Below a drone's hub, a flat carrier holds a radio and the rails for its instruments. Datum: the hub's centre, x across, y to the rear.

- It hangs from four M3 posts at x ±51.4, y ±57.0.
- Four rail clamps hang from it on M4 screws at x ±77.5, y ±80. Together they carry 6 kg.
- The radio is a box 68 x 48 mm that lies on top, in the middle.
- Two rod aerials with 6.35 mm threaded necks hang at x ±103, y 92.5.
- Leg drives fill the space beyond x ±66 for 45 mm each side of the x axis. Farther out, they start at x ±113.
- Cables leave the hub's floor at y ±74, on the centre line, and run above the carrier to the radio and the leg drives.
- 200 a year.

A flat part with many holes, at 200 a year, is best routed from sheet, which needs no tool. Phenolic laminate is light and insulates the radio from the frame.

The outline is an H, 224 x 200 mm. Its waist is 118 mm wide, which leaves 7 mm to the leg drives on each side, and its four ends reach out to the rail clamps and aerials. Where an end meets the waist, 22 mm of width remains. Each clamp carries 6 x 9.81 / 4 = 15 N, 18.5 mm beyond that neck; at 3 mm thick the stress is 278 / 33 mm³ = 8 MPa.

Two windows of 60 x 24 mm let fingers reach the cables from below and save mass. Corners have 5 mm radii, and the windows 6 mm, which suits the router and avoids sharp notches. The aerials' holes are 6.5 mm.

CAD program (build123d, mm):

```python
"""Deck."""

import math
from build123d import *

ARMS = range(0, 360, 60)
DECK_T = 3
CLEAR = {2.2: 2.6, 2.5: 2.9, 2.9: 3.3, 3: 3.4, 4: 4.5}
SPACER_AT = (75, 16)
RAIL_X = 77.5
HANGER_Y = 80
DECK_PLAN = [(59, 0), (59, 70), (112, 70), (112, 100), (94, 100), (86, 92), (0, 92)]
DECK_WINDOWS, DECK_WINDOW = [(0, 66), (0, -66)], (60, 24)
AERIAL_AT = (103, 92.5)


def turned(point, angle):
    c, s = math.cos(math.radians(angle)), math.sin(math.radians(angle))
    return point[0] * c - point[1] * s, point[0] * s + point[1] * c


def pair(point):
    return [(point[0], -point[1]), point]


def around(points, angles):
    return [turned(p, a) for a in angles for p in points]


SPACERS = around(pair(SPACER_AT), ARMS)
DECK_SPACERS = (2, 5, 8, 11)
DECK_POSTS = [SPACERS[i] for i in DECK_SPACERS]
HANGERS = [(x, y) for x in (RAIL_X, -RAIL_X) for y in (-HANGER_Y, HANGER_Y)]
AERIALS = [(s * AERIAL_AT[0], AERIAL_AT[1]) for s in (1, -1)]


def outline(corners, radius=0):
    if sum(a[0] * b[1] - a[1] * b[0] for a, b in zip(corners, corners[1:] + corners[:1])) < 0:
        corners = corners[::-1]
    with BuildSketch(mode=Mode.PRIVATE) as shape:
        Polygon(*corners, align=None)
        if radius:
            fillet(shape.vertices(), radius)
    return shape.sketch


def oblong(x0, x1, y0, y1, radius=0):
    return outline([(x0, y0), (x1, y0), (x1, y1), (x0, y1)], radius)


def centred(size, radius=0, at=(0, 0)):
    return oblong(at[0] - size[0] / 2, at[0] + size[0] / 2, at[1] - size[1] / 2, at[1] + size[1] / 2, radius)


def plate(shape, thickness, holes, windows=()):
    """A flat piece on z = 0; holes: diameter and places."""
    with BuildPart(mode=Mode.PRIVATE) as flat:
        with BuildSketch():
            add(shape)
            for window in windows:
                add(window, mode=Mode.SUBTRACT)
            for d, places in holes:
                with Locations(*places):
                    Circle(d / 2, mode=Mode.SUBTRACT)
        extrude(amount=thickness)
    return flat.part


quarter = DECK_PLAN[1:-1]
half = quarter + [(-x, y) for x, y in quarter[::-1]]
holes = [(CLEAR[3], DECK_POSTS), (CLEAR[4], HANGERS), (6.5, AERIALS)]

result = plate(outline(half + [(-x, -y) for x, y in half], 5), DECK_T, holes, [centred(DECK_WINDOW, 6, p) for p in DECK_WINDOWS])
```
